- Holds a ball bearing that steadies a long drive shaft halfway along a robot's forearm.
- Bearing: 50 × 65 × 7 mm, clearance C3. Take its open face as z = 0, with z pointing to its other side.
- Shaft: 50 mm up to z = 14, then tapering to 47 mm at z = 20, then 45 mm; up to 3,000 rpm.
- Around it: a tube, 115 mm outside and 95 mm bore. The only way in is through an 84 mm opening at the tube's end.
- The holder must be centred on the shaft, not on the rough tube bore, and removable later.
- A clamp band 22 mm wide sits outside the tube, centred at z = 20, and may hide openings in the tube's wall.
- Side loads are small. 40 a year.

It has to pass an 84 mm opening and then stand in a 95 mm bore, so it can't fit the tube. I make it 82 mm in diameter and let three M8 set screws through the tube's wall bridge the 6.5 mm gap. Turning them centres the bearing on the shaft, and backing them out frees the carrier.

The screws stand at z = 20, under the band. There the carrier has three blind holes with flat floors, 10 mm wide and 5 mm deep, 120° apart. With holes only 0.2 mm wider than the screws, the carrier could shift just 0.1 mm or so before it caught on them, and a rough tube can be out by more than that. These holes give 1 mm each way, and the grip of the screws on the floors holds the carrier lengthwise and in rotation. With the carrier in the middle, the 20 mm screws end 1.5 mm under the tube's skin, so a shift of 1 mm doesn't push them against the band.

It is turned from 6061-T6 bar, 33 mm long. The bearing is pressed into a seat 0.04 mm under size, against a shoulder with a 60 mm bore. Behind that the bore is 53 mm, 1.5 mm clear of the shaft, which leaves a 14.5 mm wall for the screw holes.

The model, in FreeCAD:

```python
"""Bearing carrier."""

import math
import FreeCAD as App
import Part
from FreeCAD import Vector

LEAD = 0.5  # lead-in chamfer
TIGHT = 0.04  # interference of the bearing in its seat, on the diameter
CARRIER_SHIFT = 1  # how far the carrier can be moved each way to centre it, before its holes catch on the set screws

FORE_D = 115
BAND_ZS = (560, 925, 1370)
BAND_TURNS = (65, 55, -60)
MID_BEARING_Z = 905  # where the bearing's open face lies along the forearm; it halves the shaft's span, so that the shaft whirls only far above its top speed
CARRIER_D, CARRIER_SCREW, CARRIER_ANGLES = 82, (8, 20), range(BAND_TURNS[1], 360, 120)  # it passes the forearm's mouth; three set screws under the middle band centre it on the shaft
SEAT_D = 65 - TIGHT
BEARING_CARRIER = [  # (diameter, z) up the outside and back down the bore, with a lead-in chamfer on each square outer corner
    (CARRIER_D - 2 * LEAD, -1),
    (CARRIER_D, -1 + LEAD),
    (CARRIER_D, 32 - LEAD),
    (CARRIER_D - 2 * LEAD, 32),
    (53 + 2 * LEAD, 32),
    (53, 32 - LEAD),
    (53, 10 + LEAD),
    (53 + 2 * LEAD, 10),
    (60, 10),
    (60, 7 + LEAD),
    (60 + 2 * LEAD, 7),
    (SEAT_D, 7),
    (SEAT_D, -1 + LEAD),
    (SEAT_D + 2 * LEAD, -1),
]
CARRIER_SINK = CARRIER_SCREW[1] + LEAD + CARRIER_SHIFT - (FORE_D - CARRIER_D) / 2  # the screws' ends bear on flat floors, deep enough to keep the screws under the tube's skin


def turn(line):
    """A round piece about Z from the (diameter, z) corners of half its section."""
    points = [Vector(d / 2, 0, z) for d, z in line]
    half_section = Part.Face(Part.makePolygon(points + points[:1]))
    return half_section.revolve(Vector(0, 0, 0), Vector(0, 0, 1), 360)


def socket(angle):
    """The cutter of a flat-floored radial hole."""
    out = Vector(math.cos(math.radians(angle)), math.sin(math.radians(angle)), 0)
    floor = out * (CARRIER_D / 2 - CARRIER_SINK) + Vector(0, 0, BAND_ZS[1] - MID_BEARING_Z)
    return Part.makeCylinder(CARRIER_SCREW[0] / 2 + CARRIER_SHIFT, CARRIER_SINK + 0.5, floor, out)


piece = turn(BEARING_CARRIER)
piece = piece.cut([socket(angle) for angle in CARRIER_ANGLES])

result = piece
Part.show(result)
```
